Two of these hang each tail boom of a VTOL drone under its wing, 160 a year in all. The boom is a 25 mm carbon tube whose axis, the datum, runs 46 mm below the wing's flat underside. The wing has two pockets, 4.3 x 10.3 mm and 10 mm deep, centred 20 mm either side of the axis. From below, a removable cap closes round the tube with two M4 screws 40 mm apart. A 22 mm wide cable fairing stands above the boom on the same centreline, and at one of the two a 3 mm pin through the tube's top fixes its position and roll. Uneven rotor thrust pushes one saddle up with 220 N and pulls another down with 150 N.

The boom must come off repeatedly without wearing its threads or crushing the tube, so I mill the saddle from 6061-T6. The whole profile is cut in one direction from a 10 mm thickness.

Two legs reach up into the wing's pockets, one on each side of the fairing; their inner faces are 36 mm apart. Each is 4 x 10 mm where it enters the wing: 220 N over 80 mm² is under 3 MPa. Bonded 10 mm deep, they offer 560 mm² of glue, so the 150 N pull gives about 0.3 MPa.

The half bore is 25.05 mm with a 3 mm wall. Its face stops 0.25 mm short of the tube's axis, so the screws grip the tube before the clamp closes. The legs thicken towards that face, around M4 threads 11 mm deep. Fillets of 6.5 mm ease the change from shell to leg. Every saddle has the 3 mm hole for the pin at its crown, so all four are alike.

The part in build123d (millimetres):

```python
"""Saddle. Lies in x and y, with the boom's axis along z through the origin; -y is up, toward the wing. It lies over the boom, and its two legs are bonded in the wing."""

from math import hypot
from build123d import *

WING_Z = 252
BOOM_Z = 206
BOOM_D = 25
CLAMP_GAP = 0.25
SADDLE_BOLTS = 40
SADDLE_THREAD = 11
LEG, LEG_KNEE, LEG_DEPTH, LEG_ROUND = 4, 26, 10, 6.5  # of a saddle: thickness, end of the taper, depth in the wing, fillets
CLAMP_BORE, CAP_WIDE, CAP_LONG, CAP_WALL, CAP_EAR, CAP_PIN = BOOM_D + 0.05, 50, 10, 3, 6, (3, 5)
SHELL_R, BOLT_XS = CLAMP_BORE / 2 + CAP_WALL, (SADDLE_BOLTS / 2, -SADDLE_BOLTS / 2)
CUT = Mode.SUBTRACT
Y = Vector(0, 1, 0)
ON_BASE = (Align.CENTER, Align.CENTER, Align.MIN)


def rounds(starts, way, d, length, mode=Mode.ADD, at=Location()):
    """Pins, bosses or holes, one from each start."""
    with Locations(*[at * Plane(tuple(start), z_dir=way).location for start in starts]):
        Cylinder(d / 2, length, align=ON_BASE, mode=mode)


def about(middle, size):
    return middle - size / 2, middle + size / 2


def half_shell():
    """Half of a clamp round the boom, with its two ears, on the side of -y."""
    with BuildSketch() as shell:
        Circle(SHELL_R)
        Rectangle(CAP_WIDE, 2 * CAP_EAR)
        Circle(CLAMP_BORE / 2, mode=CUT)
        with Locations((0, -CLAMP_GAP)):
            Rectangle(60, 30, align=(Align.CENTER, Align.MIN), mode=CUT)
    return shell.sketch


(inner, outer), tip = about(SADDLE_BOLTS / 2, LEG), BOOM_Z - WING_Z - LEG_DEPTH
with BuildPart() as saddle:
    with BuildSketch() as outline:
        Polygon((SHELL_R - 2.5, -CLAMP_GAP), (inner, -LEG_KNEE), (inner, tip), (outer, tip), (outer, -LEG_KNEE),
                (CAP_WIDE / 2, -CAP_EAR), (CAP_WIDE / 2, -CLAMP_GAP), align=None)
        mirror(about=Plane.YZ)
        add(half_shell())
        fillet([v for v in outline.vertices() if abs(v.Y + LEG_KNEE) < 0.01], LEG_ROUND)
        fillet([v for v in outline.vertices() if abs(hypot(v.X, v.Y) - SHELL_R) < 0.01], LEG_ROUND)
    extrude(amount=CAP_LONG / 2, both=True)
    rounds([(x, 0, 0) for x in BOLT_XS], -Y, 4, SADDLE_THREAD, CUT)  # M4
    rounds([(x, 0, 0) for x in BOLT_XS], -Y, 3.3, SADDLE_THREAD + 2, CUT)
    rounds([(0, 0, 0)], -Y, CAP_PIN[0], 20, CUT)

result = saddle.part
```
